This cap clamps a pair of angular-contact bearings in its housing, so that a router's feed screw has no end play. Datum: the outer face of the bearing pair, on the screw's axis.
- The pair is 22 mm outside. Press on the outer rings only, outside 18 mm.
- The housing's end face is 36 x 27 mm and lies 0.3 mm behind the datum. It has M3 threads, 8 mm deep, at x ±13.5, y ±9.
- A 12 mm screw turns through the middle.
- At the end of one axis the heads of the ball nut's screws come within 6 mm of the datum, right opposite those threads.

The clamping force must stay above the drive's peak of 1,700 N. Three go into each machine, 120 a year.

The cap is a flat plate with the housing's outline, so it is cut by laser from 5 mm 6061, then drilled and countersunk. Its 18 mm hole leaves a ring 2 mm wide that bears on the outer rings.

Four M3 screws at 0.6 N m pull about 0.6 / (0.25 x 0.003) = 800 N each, 3.2 kN in all, well above 1,700 N. Because the cap bridges a 0.3 mm gap, that pull bends it, most of all across the middle, where the hole leaves 27 - 18 = 9 mm of width. If the ring bears nearest the screws, 4.4 mm from them along x, 2 x 800 x 4.4 / (9 x 5² / 6) = 190 MPa. 6061-T6 yields at about 275 MPa, so 5 mm should hold, to be tested, and 3 mm would not.

The nut's screw heads stop 6 mm from the bearings, so 5 mm leaves only 1 mm, hence countersunk screws.

The part in build123d (millimetres):

```python
"""Thrust cap."""

from typing import NamedTuple
from build123d import *

DOWN = (0, 0, -1)
BOTH = (-1, 1)
BELOW = (Align.CENTER, Align.CENTER, Align.MAX)
PITCH = {3: 0.5, 4: 0.7, 5: 0.8, 6: 1, 8: 1.25}  # ISO 261 coarse
TAP_DRILL = {3: 2.5, 4: 3.3, 5: 4.2, 6: 5, 8: 6.8}
CLEARANCE = {3: 3.4, 4: 4.5, 5: 5.5, 6: 6.6, 8: 9}  # ISO 273 medium
LEAD_IN = 0.5
BEARING_LIP = 18
THRUST_W = 36
THRUST_H = 27
THRUST_SCREWS = [(a * 13.5, b * 9) for a in BOTH for b in BOTH]
THRUST_CAP_T = 5  # it bridges the nip and takes the screw's pull; its screws get threadlocker, and are tightened crosswise to 0.6 N m


class Holes(NamedTuple):
    """A pattern of like holes: kind is drill, tap, ream or bore. head without sunk is a countersink."""
    kind: str
    d: float
    depth: float
    into: tuple
    at: list
    through: bool = False
    head: float = 0
    sunk: float = 0

    @property
    def pilot(self):
        """Diameter and depth of the drill that goes before a tap or reamer."""
        if self.kind == "tap":
            return TAP_DRILL[self.d], self.depth + (0 if self.through else round(2 * PITCH[self.d], 1))
        return round(self.d - 0.2, 1), self.depth + (0 if self.through else 0.6)


def countersunk(size, depth, into, at):
    return Holes("drill", CLEARANCE[size], depth, into, at, True, round(2.24 * size, 2))


def mouths(holes, down=0):
    """A place at each hole of a pattern, with z pointing out of it."""
    return [Plane(Vector(p) + Vector(holes.into) * down, z_dir=-Vector(holes.into)).location for p in holes.at]


def cut_holes(table):
    """Cuts a table of hole patterns into the part that is being built."""
    for holes in table.values():
        with Locations(*mouths(holes)):
            Cylinder(holes.d / 2, holes.depth, align=BELOW, mode=Mode.SUBTRACT)
            if holes.kind in ("tap", "ream") and not holes.through:
                Cylinder(holes.pilot[0] / 2, holes.pilot[1], align=BELOW, mode=Mode.SUBTRACT)
            if holes.kind in ("ream", "bore"):
                Cone(holes.d / 2, holes.d / 2 + LEAD_IN, LEAD_IN, align=BELOW, mode=Mode.SUBTRACT)
            if holes.sunk:
                Cylinder(holes.head / 2, holes.sunk, align=BELOW, mode=Mode.SUBTRACT)
            elif holes.head:
                Cone(holes.d / 2, holes.head / 2, (holes.head - holes.d) / 2, align=BELOW, mode=Mode.SUBTRACT)


THRUST_CAP_HOLES = {"screws": countersunk(3, THRUST_CAP_T, DOWN, [(x, y, THRUST_CAP_T) for x, y in THRUST_SCREWS])}

with BuildPart() as cap:
    with BuildSketch():
        RectangleRounded(THRUST_W, THRUST_H, 1)
        Circle(BEARING_LIP / 2, mode=Mode.SUBTRACT)
    extrude(amount=THRUST_CAP_T)
    cut_holes(THRUST_CAP_HOLES)

result = cap.part
```
